- Lines the cable way through a hollow robot joint, and carries the output's rotation to an encoder at the rear.
- Datum: the gear's output face; depths run from there into the joint.
- Front: bonded in the gear's output, in a recess 24.04 mm across and 4 mm deep with an 18 mm bore behind. A flange's spigot fills the first 1.5 mm of the recess.
- The motor shaft round it has a 19 mm bore and turns at up to 2,000 rpm.
- Rear support: a PTFE-lined bush of 18 mm bore in that shaft, at depths 60.8 to 80.8 mm.
- An encoder ring, 18 mm bore and 1.5 mm thick, is bonded on at depths 83.8 to 85.3 mm.
- Ten cores of 1.4 mm in a sleeve pass through and twist; they need 13 mm.
- Grease nearby. 400 a year.

Ten cores want width, and the bush allows only 18 mm outside, so the wall has to be thin. I turn it from aluminium tube: 15 mm bore and 17.93 mm outside, a wall of just under 1.5 mm.

The surface in the bush rubs at π × 0.018 × 2,000 / 60 = 1.9 m/s. Bare aluminium would wear, so that length is hard anodised, and the 0.07 mm of play leaves room for the layer.

A collar of 24 mm by 2.3 mm sits on the floor of the gear's recess. It sets the depth, gives the bond a face, and leaves 0.2 mm to the flange's spigot, so the flange never rests on it.

The tube ends flush with the encoder ring, 83.6 mm from the collar's front. Both ends of the bore are chamfered 0.3 mm, where the sleeve passes.

The model, in CadQuery:

```python
"""Shoulder cable tube."""

import cadquery as cq

# In a joint, z = 0 is the housing's nose and +z the output.
gear_l = 34
winding = 34
outside, bore = 18, 15  # cable tube
sunk = 2.4  # the star's back lies this deep in the end plate
spring = 1.6  # fitted height of the two-turn wave spring

RECESS = 4  # the gear's output face lies this far inside the nose
WINDING_GAP = 1
CASE_FLOOR, PLATE_T = 2.5, 6  # the walls before and behind the motor
RUN_GAP = 0.5
CODE_T = 1.5
READER_T = 2
TUBE_COLLAR = (6, 2.3, 4)  # over the tube's diameter, thick, depth of its recess
TUBE_PLAY = 0.07  # in its bush, with room for the hard anodising
LINING_T = 0.8
SHIM = 0.3  # chosen in steps of 0.1 until the star slips at its torque, within 5%
CIRCLIP = 0.5  # thick

gear_back = -RECESS - gear_l
motor_front = gear_back - CASE_FLOOR
plate_front = motor_front - winding - 2 * WINDING_GAP
plate_back = plate_front - PLATE_T
star_back = plate_back + sunk
# Behind the star lie a friction washer, the wave spring, its shim and its retaining ring.
clutch_back = star_back - LINING_T - spring - SHIM - CIRCLIP
shaft_end = clutch_back - CODE_T
reader_front = shaft_end - RUN_GAP
tube_end = reader_front - READER_T - RUN_GAP - CODE_T

seat = -RECESS - TUBE_COLLAR[2]
collar, top, shank = outside + TUBE_COLLAR[0], seat + TUBE_COLLAR[1], outside - TUBE_PLAY

flange = (
    cq.Workplane("XY")
    .workplane(offset=seat)
    .circle(collar / 2)
    .circle(bore / 2)
    .extrude(top - seat)
    .faces(">Z")
    .edges(cq.selectors.RadiusNthSelector(0))
    .chamfer(0.3)
    .faces("<Z")
    .edges(cq.selectors.RadiusNthSelector(-1))
    .chamfer(0.3)
)

result = (
    cq.Workplane("XY")
    .workplane(offset=tube_end)
    .circle(shank / 2)
    .circle(bore / 2)
    .extrude(seat - tube_end)
    .faces("<Z")
    .edges()
    .chamfer(0.3)
    .union(flange)
)
```
